Closes the belt side of a robot's lower arm against wax chips and fingers. Origin at the shoulder axis on the arm's flat seat; x forward, z up to the elbow at 305; heights above the seat, in mm.
- Arm edge: radius 66 round the shoulder, 58 round the elbow, waisted in front to x 39; its draft takes 0.5 off all round by the seat.
- M4 threads, 10 deep: (0, −61.5), (56.6, 24), (34.5, 126), (34.5, 230), (0, 358.5), (−55.5, 230), (−58.2, 126), (−60.9, 24).
- Pulleys, up to 36 across, at (−11, 130) and (0, 305); their end screws reach height 22.7.
- Shoulder boss, 100 across, 14 high; its screw heads reach 22 within 28 of the axis.
- It is knocked and leaned on, and comes off for every belt change.
- 450 a year.

A long shallow shell with a curved outline could be drawn from sheet, but 450 a year do not carry the press tool. I sand-cast it in A356 with a 3.5 mm wall, mill the rim and paint it.

It follows the arm's outline 0.5 mm inside, but the arm's draft uses that up, so at the seat the two edges are drawn flush. Either casting can be a millimetre out, which leaves a lip; I break the milled edges by 0.4 mm, so that it does not cut a hand; they are drawn square. The height is 27 mm, which puts the inside at 23.5 mm, 1.5 mm above the shoulder's screw heads. Over the two pulley screws that would leave only 0.8 mm, so I mill a 12 mm spot 1 mm deeper there.

The eight screws sit in notches open to the side, on seats 12 mm above the rim. An M4 × 20 then has 8 mm in the thread, and its head lies within the cover's outline. The outer edge is rounded 12 mm.

The part in CadQuery (millimetres):

```python
"""Arm belt cover. The arm's seat lies at y = 77, and heights above it run along +y."""

import cadquery as cq
from math import acos, atan2, cos, degrees, dist, radians, sin, sqrt, tan

ARM_LENGTH = 305
ELBOW = (0, ARM_LENGTH)
CENTRE = (0, 0)
POCKET_DRAFT = 1.5
STOCK = 2
CLEAR = {3: 3.4, 4: 4.5, 5: 5.5, 6: 6.6, 8: 9}
HEAD = {3: 5.5, 4: 7, 5: 8.5, 6: 10, 8: 13}
ARM_FOOT_R, ARM_HEAD_R, ARM_FRONT, ARM_BLEND = 66, 58, 39, 60
CHEEK_OUT = 77
ARM_HALF = 104
COVER_WALL, ARM_COVER_EDGE, ARM_COVER_SEAT, ARM_SCREW_INSET = 3.5, 12, 89, 4.5
ARM_SCREW = 4
ARM_SCREW_HEIGHTS = (24, 126, 230)
ELBOW_BELT, ELBOW_MOTOR_X = 175, -11
ELBOW_MOTOR = (ELBOW_MOTOR_X, ARM_LENGTH - sqrt(ELBOW_BELT**2 - ELBOW_MOTOR_X**2))


def polar(r, angle, at=CENTRE):
    return at[0] + r * cos(radians(angle)), at[1] + r * sin(radians(angle))


def sheet(level):
    """A workplane at a height, with x along X and y along Z."""
    return cq.Workplane("XZ", origin=(0, level, 0))


def slot(width, line, level):
    a, b = line
    return (
        sheet(level)
        .center((a[0] + b[0]) / 2, (a[1] + b[1]) / 2)
        .slot2D(dist(a, b) + width, width, degrees(atan2(b[1] - a[1], b[0] - a[0])))
    )


def drafted(start, end):
    """The solid between two outlines, with straight walls."""
    return cq.Workplane(obj=cq.Solid.makeLoft([start.val(), end.val()], True))


def arm_outline(inset, level):
    """Two round ends, a straight back and a waisted front."""
    foot, head, front = ARM_FOOT_R - inset, ARM_HEAD_R - inset, ARM_FRONT - inset
    blend = ARM_BLEND + inset
    back = 180 - degrees(atan2(ARM_FOOT_R - ARM_HEAD_R, sqrt(ARM_LENGTH**2 - (ARM_FOOT_R - ARM_HEAD_R) ** 2)))
    low, high = (degrees(acos((ARM_FRONT + ARM_BLEND) / (r + ARM_BLEND))) for r in (ARM_FOOT_R, ARM_HEAD_R))
    lower = polar(ARM_FOOT_R + ARM_BLEND, low)
    upper = polar(ARM_HEAD_R + ARM_BLEND, -high, ELBOW)
    return (
        sheet(level)
        .moveTo(*polar(foot, back))
        .threePointArc((0, -foot), polar(foot, low))
        .threePointArc(polar(blend, 180 + low / 2, lower), (front, lower[1]))
        .lineTo(front, upper[1])
        .threePointArc(polar(blend, 180 - high / 2, upper), polar(head, -high, ELBOW))
        .threePointArc(polar(head, 90, ELBOW), polar(head, back, ELBOW))
        .close()
    )


def arm_body(inset, top, edge):
    """The arm's outline raised from below the rim, narrowed by the draft and rounded at the top."""
    bottom = CHEEK_OUT - STOCK
    narrowed = inset + (top - bottom) * tan(radians(POCKET_DRAFT))
    return drafted(arm_outline(inset, bottom), arm_outline(narrowed, top)).edges(">Y").fillet(edge)


def arm_cover_screws():
    """Each screw's place, and the angle at which its notch opens."""
    foot = ARM_FOOT_R - ARM_SCREW_INSET
    low = 90 - degrees(acos(ARM_SCREW_HEIGHTS[0] / foot))
    back = [((z * (ARM_FOOT_R - ARM_HEAD_R) / ARM_LENGTH - foot, z), 180) for z in ARM_SCREW_HEIGHTS]
    front = [((ARM_FRONT - ARM_SCREW_INSET, z), 0) for z in ARM_SCREW_HEIGHTS[1:]]
    return [((0, -foot), -90), (polar(foot, low), low), *front, (polar(ARM_HEAD_R - ARM_SCREW_INSET, 90, ELBOW), 90), *back[::-1]]


ARM_NOTCHES = [(point, polar(12, angle, point)) for point, angle in arm_cover_screws()]

cover = arm_body(0.5, ARM_HALF, ARM_COVER_EDGE)

# room inside, with a drafted post left around each screw notch
room = arm_body(0.5 + COVER_WALL, ARM_HALF - COVER_WALL, ARM_COVER_EDGE - COVER_WALL)
post_width = HEAD[ARM_SCREW] + 6
post_height = ARM_HALF - CHEEK_OUT + STOCK
post_foot = post_width - 2 * post_height * tan(radians(POCKET_DRAFT))
for notch in ARM_NOTCHES:
    room = room.cut(drafted(slot(post_width, notch, ARM_HALF), slot(post_foot, notch, CHEEK_OUT - STOCK)))
cover = cover.cut(room)

# rim
cover = cover.cut(sheet(CHEEK_OUT).center(0, 150).rect(140, 440).extrude(STOCK + 2))

# room for the pulley screws
cover = cover.cut(
    sheet(ARM_HALF - COVER_WALL).pushPoints([ELBOW_MOTOR, ELBOW]).circle(12 / 2).extrude(1, both=True)
)

# screw notches
for notch in ARM_NOTCHES:
    cover = cover.cut(slot(HEAD[ARM_SCREW] + 1, notch, ARM_COVER_SEAT).extrude(-(ARM_HALF + 1 - ARM_COVER_SEAT)))

# screws
cover = cover.cut(
    sheet(ARM_COVER_SEAT)
    .pushPoints([point for point, _ in ARM_NOTCHES])
    .circle(CLEAR[ARM_SCREW] / 2)
    .extrude(ARM_COVER_SEAT - CHEEK_OUT + 0.1)
)

result = cover
```
